Two arms at the sides of a plastering machine must swing together to turn its blade. This shaft joins them. Datum: its middle, X along it, in mm.

- Each arm's outer face is at x ±496.3, and the shaft may not stand proud of it.
- Hubs 25.4 long are centred at x ±475.7 for the arms and at x 334 for a spring crank. Each is held by a 6 mm cross pin; all three pins are parallel.
- It turns 60 degrees in plain bushes at about x ±450. Hubs and bushes are bored to suit the shaft.
- Worst case: one arm is pushed while a detent holds the other with 13.5 N m. At a crank radius of 37 the arms may then differ by 1 mm at most.
- It is slid in from one side, through bushes and hubs.
- Damp and grit; 200 a year.

Stiffness decides this shaft, not strength. Over the 951 mm between the arm hubs, 13.5 N m twists a 19.05 mm bar by 0.0124 rad, which is 0.46 mm at the crank radius. A 15 mm bar would give 1.2 mm and fail.

The stress is only about 10 MPa before the pin holes, so plain S235 will do. I use bright drawn bar: it is straight and true enough to run in the bushes as it comes, and needs no turning. It is sawn to 992.7 mm, flush with the arms' outer faces.

The diameter is the same from end to end, because the shaft has to slide through every bush and hub from one side. Shoulders would prevent that, so the hubs locate it instead. Three 6 mm cross holes are drilled in one jig, which keeps the two arms in line. Zinc protects it from the damp.

The part in build123d (millimetres):

```python
"""Trip shaft."""

from build123d import *

T_PLATE = 6.35
SIDES = (-1, 1)
ROCKER_D = 19.05
HUB = 31.75
HUB_L = 25.4
MAST_X = 415
CHEEK_GAP = 32
CHEEK_IN = MAST_X - CHEEK_GAP - T_PLATE
BLADE_X = 490
LINK_WASHER, T_TRIP = 1.6, 7.94
ARM_X = BLADE_X - LINK_WASHER
ANCHOR_OUT = 11
CLOSER_X = CHEEK_IN - ANCHOR_OUT
TRIP_HUB_XS = [*[s * (ARM_X - HUB_L / 2) for s in SIDES], CLOSER_X - ANCHOR_OUT - T_TRIP - HUB_L / 2]
CUT = Mode.SUBTRACT


def side(x=0):
    """Side view: (y, z), extruded toward +X."""
    return Plane.YZ.offset(x)


def plan(z=0):
    return Plane.XY.offset(z)


def bosses(plane, points, d, depth, mode=Mode.ADD):
    with BuildSketch(plane) as sketch:
        with Locations(*points):
            Circle(d / 2)
    extrude(sketch.sketch, amount=depth, dir=plane.z_dir, mode=mode)


def holes(plane, points, d, depth):
    bosses(plane, points, d, depth, CUT)


def boss(plane, d, depth):
    bosses(plane, [(0, 0)], d, depth)


with BuildPart() as p:
    boss(side(-ARM_X - T_TRIP), ROCKER_D, 2 * (ARM_X + T_TRIP))
    holes(plan(-HUB / 2), [(x, 0) for x in TRIP_HUB_XS], 6, HUB)

result = p.part
```
